This is the diagonal in the frame of a model turbine's leg. It joins the rear hinge's fork to the main spar, so that thrust at the leg's tip reaches both hinges.

Take the hinge line as datum, with distances outboard. The fork is 30 mm wide and 25 mm thick, and ends square at 170 mm. The spar runs parallel to it, 25 mm thick, and its near face is 305 mm from the fork's centre line. The diagonal's centre line starts at the middle of the fork's end and meets the spar's face at 658 mm. A 20 mm square tie runs straight across from fork to spar, with its centre line at 150 mm. Fork and spar are 6061 aluminium.

A thrust of 140 N acts 880 mm out; the hinges are 325 mm apart. The tide may run either way. The leg is submerged, then lifted out sloping 8 degrees down toward its tip, and no water may stay inside. Two a year.

Thrust turns the leg with 140 N x 0.88 m = 123 N m, so each hinge takes 380 N along the leg. The diagonal lies 32 degrees off that line and carries 380 / cos 32 = 450 N, as push or pull. The tie takes the sideways part, 380 x tan 32 = 240 N.

I saw it from 20 x 20 x 2 box in 6061, to weld to its neighbours. At 144 mm2 the direct stress is 3 MPa. The tie meets the fork 20 mm short of its end, which bends the joint with 240 N x 20 mm = 4.8 N m; if the diagonal took all of that, its 787 mm3 would see 6 MPa more. It would buckle only at about 16 kN, so strength doesn't set the size. Welding does: 20 mm against 25 mm leaves a 2.5 mm ledge on each side for the bead, and the slanted foot, 23.6 mm wide, still fits on the 30 mm fork.

The centre line is 576 mm long. One end is mitred 32 degrees off square, the other 58. Two 4 mm holes, each through both walls, vent the tube during welding and drain it afterwards. The first is on the centre line, 30 mm from the fork. The second serves the tube's sharp corner at the spar, which is its lowest point when the leg is lifted out. On the centre line, 30 mm from the spar, it would lie 39 mm inboard of that corner and leave a puddle 39 x tan 8 = 5 mm deep, about 0.8 ml. So I put it 5 mm short of the centre line's end and 5 mm off it toward the tube's longer side. That leaves 4.9 mm for the bead at the spar. The water left in the corner is 15 x tan 8 = 2 mm deep, about 0.05 ml, which is a drop.

The model, in build123d:

```python
"""Brace. The origin is the middle of the fork's end, 170 mm outboard of the hinge line. x runs along the diagonal to the spar, y toward the tube's longer side, and z through the leg's thickness."""

import math
from collections import namedtuple
from build123d import *

AFT_X, LINK_X, SEAM_X = JOINT_X = (-595, -270, 700)  # aft hinge ring, front hinge ring, plain seam
SPAR_W = 40
BRACE_W, BRACE_WALL, BRACE_ANGLE = 20, 2, 32
WEEP_D = 4
BRACE_WEEP = 30  # from the fork, on the centre line
BRACE_DRAIN = 5  # short of the centre line's end at the spar, and as far off it toward the longer side
DRILL_POINT = 0.3  # 118 degrees, times the drill


def polar(length, angle):
    return Vector(length, 0).rotate(Axis.Z, angle)


Drilling = namedtuple("Drilling", "at d depth tap thread sink ream", defaults=(0, 0, 0, 0))


def hole_shape(hole):
    r = hole.d / 2
    wall = [(hole.ream / 2, -hole.depth), (hole.ream / 2, 0)] if hole.ream else [(r, -hole.thread), (hole.tap / 2, -hole.thread), (hole.tap / 2, 0)] if hole.tap else [(r, 0)]
    if hole.sink:
        mouth, _ = wall.pop()
        wall += [(mouth, mouth - hole.sink / 2), (hole.sink / 2, 0)]
    with BuildPart(mode=Mode.PRIVATE) as shape:
        revolve(half_section((0, -hole.depth - DRILL_POINT * hole.d), (r, -hole.depth), *wall, (0, 0)))
    return hole.at * shape.part


def drill(holes):
    """Cuts the holes from the part that is being built."""
    add([hole_shape(hole) for hole in holes], mode=Mode.SUBTRACT)


def half_section(*corners):
    """The outline (radius, z) of a round piece."""
    with BuildSketch(Plane.XZ) as section:
        with BuildLine():
            Polyline(*corners, close=True)
        make_face()
    return section.sketch


def box_section(plane, width, height, wall):
    with BuildSketch(plane) as section:
        Rectangle(width, height)
        Rectangle(width - 2 * wall, height - 2 * wall, mode=Mode.SUBTRACT)
    return section.sketch


BRACE_L = (LINK_X - SPAR_W / 2 - AFT_X) / math.sin(math.radians(BRACE_ANGLE))


def weep_hole(x, y=0):
    return Drilling(Pos(x, y, BRACE_W / 2), WEEP_D, BRACE_W + 1)


def brace_holes():
    """The second drains the sharp corner at the spar, which is lowest when the leg is lifted out."""
    return [weep_hole(BRACE_WEEP), weep_hole(BRACE_L - BRACE_DRAIN, BRACE_DRAIN)]


with BuildPart() as brace:
    extrude(box_section(Plane.YZ.offset(-2 * BRACE_W), BRACE_W, BRACE_W, BRACE_WALL), amount=BRACE_L + 4 * BRACE_W)
    split(bisect_by=Plane(origin=(0, 0, 0), z_dir=polar(1, BRACE_ANGLE)))  # mitres against the fork and the spar
    split(bisect_by=Plane(origin=(BRACE_L, 0, 0), z_dir=polar(1, BRACE_ANGLE + 90)))
    drill(brace_holes())

result = brace.part
```
